- One of four uprights between the lower and upper plates of a robot's tail. It also holds battery holders and a panel.
- Datum: the post's 3.6 mm hole in the lower plate, at the plate's top. x points to the batteries, y along the tail toward the opposite post, z up.
- Upper plate: underside at z = 57.15, its hole straight above the datum.
- Three battery holders: backs in the plane x = 4.75, a screw each at y = 6, z = 10.6, 31.8 and 53.
- Circuit board or switch panel: face in the plane y = −3.35, screws at x = 0, z = 21.2 and 42.4.
- The same post must serve at all four corners, left and right.
- Load: a hand's 50 N down, at worst all on one post.
- 80 a year, for dry indoor use.

Seven screws could meet in this small bar, so the layout of the holes decides its shape. I saw it from acetal, which cuts cleanly and takes M3 threads directly.

The section is 9.5 × 12.7 mm. The end threads lie 3 mm to one side of its middle and the holder threads 3 mm to the other. That leaves 3 mm of plastic between them where they pass at the same height, near both ends. The end threads are 10 mm deep and stop more than 3 mm short of the nearest panel hole.

The cross holes go right through and are threaded all the way. A post turned half round then offers the same holes to the other side, and one part fits every corner.

Strength is no issue: 50 N on the 82 mm² left beside a panel hole is 0.6 MPa.

The part in OpenSCAD (millimetres):

```openscad
// Post. Carries three cell holders and one edge of the control board.
// The origin is the middle of the lower end, at y = 3 from the brief's datum

$fn = 96;

M3 = 3;
HOLDER_PITCH = 21.2;
HOLDER_ZS = [for (k = [0:2]) (k + 0.5) * HOLDER_PITCH];
POST_W = 9.5;
POST_D = 12.7;
POST_H = 57.15;
POST_OFFSET = 3;
POST_TAP = 10;
BOARD_SCREW_ZS = [for (k = [1, 2]) k * HOLDER_PITCH];
eps = 0.01;

module post() {
    difference() {
        translate([-POST_W / 2, -POST_D / 2, 0])
            cube([POST_W, POST_D, POST_H]);

        // tapped holes in the two ends
        for (z = [-eps, POST_H - POST_TAP])
            translate([0, -POST_OFFSET, z])
                cylinder(d = M3, h = POST_TAP + eps);

        // cell holder screws
        for (z = HOLDER_ZS)
            translate([0, POST_OFFSET, z])
                rotate([0, 90, 0])
                    cylinder(d = M3, h = POST_W + 2 * eps, center = true);

        // control board screws
        for (z = BOARD_SCREW_ZS)
            translate([0, 0, z])
                rotate([90, 0, 0])
                    cylinder(d = M3, h = POST_D + 2 * eps, center = true);
    }
}

post();
```
